Behind each of a survey boat's two thrusters, this part holds the ring-shaped duct concentric round the propeller; 300 a year, in silty fresh water. Measured forward from a datum 1 mm behind the shaft's aft end, the thruster's tail is 28 mm across up to 56, then a 42 mm neck up to 68 with eight evenly spaced M3 threads at 63, the first 22.5 degrees from the vertical, and ends at a 56.6 mm shoulder, while the duct has an 87 mm bore and four M3 countersunk screws at 43, at 45 degrees to the vertical, and the propeller ends at 34 with 1 mm between its tips and the duct. Ashore, half of the 33 kg boat may stand on one duct, 165 N.

With 1 mm at the propeller's tips, the duct must run true to the shaft. So sleeve and vanes are one piece of 6061: turned with a full disc, from which four vanes are milled, then hard anodised against silt.

The bore fits the 42 mm neck and the front face seats on the shoulder. The inner step stops 0.5 mm short, so only one face locates. Outside, the sleeve starts flush at 56.6 and tapers to 41, to lead the water in.

The vanes stand at 45 degrees, where the duct's screws are. A load from the ground then runs along them: about 60 N each on 6 × 10 mm, or 1 MPa. Their 6 mm leaves 1.5 on each side of an M3 thread in the tip. The price is about 12% of the passage blocked.

They start at 38, 4 mm ahead of the propeller, and have 4.5 mm root radii.

CAD program (CadQuery, mm):

```python
"""Vane hub."""

import math
import cadquery as cq

CLEAR = {3: 3.4, 4: 4.5, 5: 5.5, 6: 6.6, 12: 12.5, 16: 16.5}
PITCH = {3: 0.5, 4: 0.7, 5: 0.8, 6: 1, 12: 1.5, 16: 2}
SINK = {3: 6.9, 4: 9.2, 5: 11.4}  # ISO 10642 heads
POD_R = 39
POD_WIDEST = 150
POD_AFT_ARC = 320
POD_FORE_ARC = 205
NECK_START = 56
NECK_END = 68
TAIL_D = 28
NECK_D = 42
DUCT_THROAT = 87
VANES, VANE_T, VANE_START, VANE_END, VANE_HUB_R, VANE_ROOT_R = 4, 6, 38, 48, 20.5, 4.5
VANE_SCREW_Z, NECK_SCREW_Z, NECK_SCREWS, RADIAL_THREAD = 43, 63, 8, 7


def ring_of(count, radius, start=0):
    return [(radius * math.cos(a), radius * math.sin(a)) for a in (math.radians(start + 360 * k / count) for k in range(count))]


def half_section(points):
    """The area between the z axis and a contour of (r, z)."""
    points = [(0, points[0][1])] * (points[0][0] > 0) + list(points) + [(0, points[-1][1])] * (points[-1][0] > 0)
    return cq.Workplane("XZ").polyline(points).close()


def bore(at, along, d, depth, thread=None, sink=None):
    """A drilled hole as a tool body, with its point; thread is (size, depth), sink the countersink's diameter."""
    mouth = [((thread[0] if thread else d) / 2, -3)] if not sink else [(sink / 2, -3), (sink / 2, 0), (d / 2, (sink - d) / 2)]
    tapped = [(thread[0] / 2, thread[1]), (d / 2, thread[1])] if thread else []
    tool = half_section([*mouth, *tapped, (d / 2, depth), (0, depth + 0.3 * d)]).revolve(360, (0, 0, 0), (0, 1, 0))
    return cq.Workplane(obj=tool.val().moved(cq.Location(cq.Plane(at, (0, 0, 1), along))))


def spokes(count, radius, z, start):
    """Radial holes: where each begins, and its direction."""
    return [((x, y, z), (-x / radius, -y / radius, 0)) for x, y in ring_of(count, radius, start)]


def pod_r(z):
    arc = POD_AFT_ARC if z < POD_WIDEST else POD_FORE_ARC
    return POD_R - arc + math.sqrt(arc**2 - (z - POD_WIDEST) ** 2)


VANE_HUB = [(VANE_HUB_R, VANE_END), (pod_r(NECK_END), NECK_SCREW_Z - 5), (pod_r(NECK_END), NECK_END)]
VANE_HUB_BORE = [(TAIL_D / 2 + 0.25, VANE_START), (TAIL_D / 2 + 0.25, NECK_START - 0.5), (NECK_D / 2, NECK_START - 0.5), (NECK_D / 2, NECK_END - 0.5), (NECK_D / 2 + 0.5, NECK_END)]
VANE_R, NECK_SINK_R = DUCT_THROAT / 2 - 0.05, pod_r(NECK_END) - 0.2


def at_vane_root(edge):
    c = edge.Center()
    return abs(math.hypot(c.x, c.y) - VANE_HUB_R) < 0.01 and abs(c.y) > 1


def vane_star():
    base = cq.Workplane("XY", origin=(0, 0, VANE_START))
    height = VANE_END - VANE_START
    star = base.circle(VANE_HUB_R).extrude(height)
    for turn in range(45, 180, 360 // VANES):
        vane = base.rect(DUCT_THROAT + 2, VANE_T).extrude(height)
        star = star.union(vane.rotate((0, 0, 0), (0, 0, 1), turn))
    star = star.intersect(base.circle(VANE_R).extrude(height))
    return star.edges("|Z").filter(at_vane_root).fillet(VANE_ROOT_R)


hub = (
    vane_star()
    .union(half_section(VANE_HUB).revolve(360, (0, 0, 0), (0, 1, 0)))
    .cut(half_section(VANE_HUB_BORE).revolve(360, (0, 0, 0), (0, 1, 0)))
)
for at, along in spokes(VANES, VANE_R, VANE_SCREW_Z, 45):
    hub = hub.cut(bore(at, along, 3 - PITCH[3], RADIAL_THREAD + 2, (3, RADIAL_THREAD)))
for at, along in spokes(NECK_SCREWS, NECK_SINK_R, NECK_SCREW_Z, 180 / NECK_SCREWS):
    hub = hub.cut(bore(at, along, CLEAR[3], 9, sink=SINK[3]))

result = hub
```
